A stay steadies the upright pole that carries our lander's camera head. It grips the pole with a two-part clamp; the front part exists, and you design the rear one. Two a year.

The pole is stainless steel, 30 mm across, and its axis is the datum. The front part's flat face lies 1 mm in front of that axis. It is 38 mm high and has two M6 threads, 18.5 mm deep, at mid-height and 23 mm to either side.

Allow for 600 N of push or pull from the stay, 39 mm to the side of the pole, so the clamp also has to resist 23 N m of twist by grip alone. It stays in seawater for a year and should come off again afterwards.

Grip comes first. With 4 kN from each screw and a friction of 0.15, both halves together hold 2 × 0.15 × 8,000 N × 15 mm = 36 N m, against the 23 N m asked. Plastic would creep and lose that force over a year, and aluminium would corrode against the stainless pole once its anodising is scratched. Phosphor bronze keeps its tension, lies nearer to stainless in seawater and doesn't seize on it.

The block is milled, 60 mm wide and 38 mm high to match the front part. A half bore of 30 mm takes the pole. The flat face stops 1 mm behind the pole's axis, which leaves a 2 mm gap between the halves, so the screws always press on the pole.

Behind the bore 9 mm remain. The screws bend that section to between 120 and 180 MPa, so I ask for hard-rolled plate. Two plain 6.6 mm holes take the M6 screws from behind.

The part in FreeCAD (millimetres):

```python
"""Stay clamp back."""

import FreeCAD as App
import Part
from FreeCAD import Vector

POLE_D = 30
STAY_CLAMP_H = 38
SLIT = 2
RAIL_CLAMP_W = 60
RAIL_CLAMP_H = 24
RAIL_CLAMP_BOLTS = 46
CLEAR = {3: 3.4, 4: 4.5, 5: 5.5, 6: 6.6, 8: 9, 10: 11}
Y = Vector(0, 1, 0)

bore = POLE_D
thick = STAY_CLAMP_H
hole = CLEAR[6]

half = Part.makeBox(
    RAIL_CLAMP_W,
    RAIL_CLAMP_H - SLIT / 2,
    thick,
    Vector(-RAIL_CLAMP_W / 2, SLIT / 2, -thick / 2),
)
half = half.cut(Part.makeCylinder(bore / 2, thick + 2, Vector(0, 0, -thick / 2 - 1)))
for side in (-1, 1):
    half = half.cut(
        Part.makeCylinder(hole / 2, RAIL_CLAMP_H + 1, Vector(side * RAIL_CLAMP_BOLTS / 2, 0, 0), Y)
    )

result = half
Part.show(result)
```
